This part holds one end of a barbell on a squat rack's upright; 6,000 a year.

The datum is where the support pin's axis crosses the upright's front face.

- The pin is 25 mm, with a 19.7 mm spigot, 6 mm long, that enters your part from behind. Its shoulder is 6 mm in front of the upright. A 6 mm strap fills that gap lower down.
- The barbell shaft is 28 to 29 mm. It should come to rest about 140 mm below the pin, close to the upright, and must not roll off forwards.
- Plastic liners, 8 mm thick, protect the knurling behind and under the barbell. They are held by M6 countersunk screws.

The load is 2,225 N straight down. Users sometimes set the barbell down at the very front, so check it there too. Indoors, sometimes damp.

A bent strip gives back, seat and lip in one piece with no weld between them. It is 70 mm wide and 10 mm thick, laser cut, bent, drilled and tapped, then powder coated after welding to its pin.

The back rises 38 mm above the pin and drops to a seat 170 mm below it, on the plate's middle line. The seat rises 3° toward the front, so the barbell rolls back against the liner. The lip turns up at 42° and ends 19 mm above the resting barbell's underside.

With the barbell against the lip, 96 mm out, the weakest section is across the 20 mm pin hole: 2,225 × 85 / 833 = 227 N/mm². S235 would have almost nothing in hand, so I use S355 in its cold-forming grade, which also takes the 12 mm inside bend radius. Four M6 threads hold the liners, and the corners are rounded at 4 mm.

The model, in OpenSCAD:

```openscad
// Cup cradle.

$fn = 96;

PLATE = 6;
SCREW_D = 6;
CORNER_R = 4;
CUP_W = 70;
CUP_T = 10;
CUP_R = 12;
CUP_TOP = 38;
CUP_DROP = 170;
// on the plate's middle line
SEAT_L = 86;
LIP_L = 38;
LIP_ANGLE = 42;
SEAT_SLOPE = 3; // the barbell rolls back against the liner
HEEL = (CUP_R + CUP_T / 2) * tan(45 + SEAT_SLOPE / 2); // from the middle line's corner to each end of that bend
SPIGOT_HOLE = 20;
BACK_LINER_L = 190;
BACK_SCREWS = [22, -60];
SEAT_LINER_L = 62;
SEAT_SCREWS = [16, -16];
Y_CRADLE = -PLATE - CUP_T / 2;
eps = 0.01;

function polar(length, angle) = length * [cos(angle), sin(angle)];

HEADINGS = [270, 180 - SEAT_SLOPE, 180 - LIP_ANGLE]; // down the back, along the seat, up the lip
TOE = [Y_CRADLE, -CUP_DROP] + polar(SEAT_L, HEADINGS[1]);
CRADLE_LINE = [
    [Y_CRADLE, CUP_TOP],
    [Y_CRADLE, -CUP_DROP],
    TOE,
    TOE + polar(LIP_L, HEADINGS[2])
];

// The bend at a corner of the middle line, moved sideways
function bend(corner, a, b, distance) =
    let (
        r = CUP_R + CUP_T / 2,
        centre = corner - polar(r / cos((a - b) / 2), (a + b) / 2 + 90),
        steps = ceil($fn * abs(a - b) / 360)
    )
    [for (i = [0 : steps]) centre + polar(r + distance, a + (b - a) * i / steps + 90)];

// The middle line moved sideways, with round bends
function plate_side(distance) = concat(
    [CRADLE_LINE[0] + polar(distance, HEADINGS[0] + 90)],
    bend(CRADLE_LINE[1], HEADINGS[0], HEADINGS[1], distance),
    bend(CRADLE_LINE[2], HEADINGS[1], HEADINGS[2], distance),
    [CRADLE_LINE[3] + polar(distance, HEADINGS[2] + 90)]
);

outside = plate_side(CUP_T / 2);
inside = plate_side(-CUP_T / 2);

module back_pad() {
    translate([0, -PLATE - CUP_T, CUP_TOP - BACK_LINER_L / 2])
        rotate([90, 0, 0])
            children();
}

module seat_pad() {
    translate([0, Y_CRADLE, -CUP_DROP])
        rotate([-SEAT_SLOPE, 0, 0])
            translate([0, -HEEL - SEAT_LINER_L / 2, CUP_T / 2])
                children();
}

module screws(row) {
    for (y = row)
        translate([0, y, -CUP_T - eps])
            cylinder(d = SCREW_D, h = CUP_T + 2 * eps);
}

// Rounds both corners of a cut end that faces along the heading
module end_corners(point, heading) {
    translate([0, point[0], point[1]])
        rotate([heading, 0, 0])
            linear_extrude(CUP_T + 2 * eps, center = true)
                for (side = [0, 1])
                    mirror([side, 0])
                        translate([CUP_W / 2 - CORNER_R, -CORNER_R])
                            difference() {
                                square(CORNER_R + eps);
                                circle(CORNER_R);
                            }
}

module cradle() {
    difference() {
        rotate([90, 0, 90])
            linear_extrude(CUP_W, center = true)
                polygon(concat(
                    outside,
                    [for (i = [len(inside) - 1 : -1 : 0]) inside[i]]
                ));

        // The edges through the plate at its two cut ends
        end_corners(CRADLE_LINE[0], HEADINGS[0] - 180);
        end_corners(CRADLE_LINE[3], HEADINGS[2]);

        rotate([90, 0, 0])
            cylinder(d = SPIGOT_HOLE, h = PLATE + CUP_T + eps);

        back_pad() screws(BACK_SCREWS);
        seat_pad() screws(SEAT_SCREWS);
    }
}

cradle();
```
